- Joins a crossbar to a leaning leg in a drone's landing gear. This piece covers one side of the plane through both tubes' axes; a mirror-image piece covers the other side.
- Datum: the point where the axes cross, with x down the leg.
- Leg: aluminium tube, 24 mm outside, running through. It may not be drilled here.
- Crossbar: aluminium tube, 20 × 1.5 mm, leaving at 104° to x. Its square end stops 15.7 mm from the datum. A 4.1 mm hole crosses it 30 mm from the datum, square to the plane.
- Load: about 100 N along the crossbar when the aircraft lands on two feet.
- Wet, muddy, 0 to 45 °C, with pesticide mist.
- 80,000 a year of this hand.

The leg can't be drilled, so the joint has to grip. I mould each half in glass-filled nylon as a 3 mm shell over both tubes, 50 mm along the leg and reaching 44 mm out along the crossbar. The half bores open toward the parting plane, so they leave the mould without slides.

Each half stops 0.4 mm short of that plane. The 0.8 mm gap lets three M4 screws pull the shells onto the tubes before the lugs meet. One screw sits behind the leg and two straddle the crossbar, in lugs 3.6 mm thick.

A 4 mm peg enters the crossbar's hole, so the bar can neither slide nor turn. Even alone it would see only 100 N / 12.6 mm² = 8 MPa. The crossbar leans 14° off square, so a half turned over would lean the wrong way; that is why the opposite half is a mirror image.

CAD program (FreeCAD, mm):

```python
"""Gear clamp left."""

import math

import FreeCAD as App
import Part
from FreeCAD import Vector


def oblong(x0, x1, y0, y1, radius=0):
    return [(x1, y0, radius), (x1, y1, radius), (x0, y1, radius), (x0, y0, radius)]


def centred(width, length, radius=0, at=(0, 0)):
    return oblong(at[0] - width / 2, at[0] + width / 2, at[1] - length / 2, at[1] + length / 2, radius)


DRAFT = 1.5
SHUT_OFF = 3  # lean of an open end or a window, where a die's halves shut on each other
SIDES = (1, -1)
CLEAR = {3: 3.4, 4: 4.5, 5: 5.5, 6: 6.6}  # clearance holes, ISO 273
LEG_D = 24
LEG_X = 150
LEG_Y = 294
KNEE_Z = 484
SKID_X, SKID_Y = 275, 468
CROSSBAR_D = 20
CLAMP_WALL = 3
CLAMP_GAP = 0.4
PEG_UP = 18
SKID_PAD_D = 30


def outline(corners, inset=0.0, z=0.0):
    """A wire through corners (x, y, radius), anticlockwise, with every side moved inward by inset."""
    points = [Vector(x, y, z) for x, y, _ in corners]
    arcs = []
    for k, corner in enumerate(points):
        before = (corner - points[k - 1]).normalize()
        after = (points[(k + 1) % len(points)] - corner).normalize()
        turn = math.atan2(before.cross(after).z, before.dot(after))
        inward = Vector(0, 0, 1).cross(before + after).normalize()
        point = corner + inward * (inset / math.cos(turn / 2))
        radius = corners[k][2] and max(corners[k][2] - math.copysign(1, turn) * inset, 0.5)
        leg = radius * abs(math.tan(turn / 2))
        middle = point + inward * math.copysign(radius / math.cos(turn / 2) - radius, turn)
        arcs.append((point - before * leg, middle, point + after * leg))
    edges = []
    for k, arc in enumerate(arcs):
        edges.append(Part.LineSegment(arcs[k - 1][2], arc[0]).toShape())
        if corners[k][2]:
            edges.append(Part.Arc(*arc).toShape())
    return Part.Wire(edges)


def drafted(corners, z0, z1, draft=DRAFT, inset=0.0):
    """An outline drawn from z0, where it is widest, to z1."""
    lean = abs(z1 - z0) * math.tan(math.radians(draft))
    return Part.makeLoft([outline(corners, inset, z0), outline(corners, inset + lean, z1)], True, True)


def posts(places, d, z0, z1, draft=DRAFT):
    """Round bosses or core pins, d across at z0 and narrowing toward z1."""
    height, lean = abs(z1 - z0), abs(z1 - z0) * math.tan(math.radians(draft))
    return [Part.makeCone(d / 2, d / 2 - lean, height, Vector(x, y, z0), Vector(0, 0, z1 - z0)) for x, y in places]


def rod(d, start, end):
    way = Vector(*end) - Vector(*start)
    return Part.makeCylinder(d / 2, way.Length, Vector(*start), way)


def leaned(shape, lean):
    return shape.rotated(Vector(0, 0, 0), Vector(0, 0, 1), lean)


def leg_at(z):
    """The middle of the right front leg at a height."""
    foot, knee = Vector(SKID_X, SKID_Y, SKID_PAD_D / 2), Vector(LEG_X, LEG_Y, KNEE_Z)
    return foot + (knee - foot) * ((z - foot.z) / (knee.z - foot.z))


def tee_screws(main, branch, lean):
    beside = App.Rotation(Vector(0, 0, 1), lean)
    spots = [beside.multVec(Vector(side * (branch / 2 + 8), main / 2 + 15, 0)) for side in SIDES]
    return [(0, -main / 2 - 8), *((p.x, p.y) for p in spots)]


def tee_form(main, branch, lean, wall, overrun=0):
    """Two tubes that meet in a tee, grown by wall: the main one along x, the branch leaning off y."""
    half, reach = branch / 2 + 15 + overrun, main / 2 + 32 + overrun
    limits = [drafted(centred(2 * half, 200), 0, 40, SHUT_OFF), drafted(oblong(-50, 50, -10, reach), 0, 40, SHUT_OFF)]
    return [
        rod(main + 2 * wall, (-60, 0, 0), (60, 0, 0)).common(limits[0]),
        leaned(rod(branch + 2 * wall, (0, 0, 0), (0, 90, 0)).common(limits[1]), lean),
    ]


def leg_lean():
    return 90 - math.degrees((leg_at(0) - leg_at(100)).getAngle(Vector(1, 0, 0)))


main = LEG_D
branch = CROSSBAR_D
lean = leg_lean()

screws = tee_screws(main, branch, lean)
tubes = tee_form(main, branch, lean, CLAMP_WALL)
pads = [
    drafted(oblong(-8, 8, -main / 2 - 14, 0, 5), 0, CLAMP_GAP + 3.6, 3),
    leaned(drafted(oblong(-branch / 2 - 13.5, branch / 2 + 13.5, 0, main / 2 + 22, 5), 0, CLAMP_GAP + 3.6, 3), lean),
]
half = tubes[0].multiFuse([tubes[1], *pads]).removeSplitter()
for bore in tee_form(main, branch, lean, 0, 5):
    half = half.cut(bore)
peg = leaned(posts([(0, main / 2 + PEG_UP)], 4, branch / 2 + 1, branch / 2 - 2)[0], lean)  # enters a cross hole of the branch
half = half.fuse(peg).removeSplitter()
for hole in posts(screws, CLEAR[4], 0, 5, -DRAFT):
    half = half.cut(hole)
half = half.common(Part.makeBox(200, 200, 50, Vector(-100, -100, CLAMP_GAP)))

result = half.removeSplitter()
Part.show(result)
```
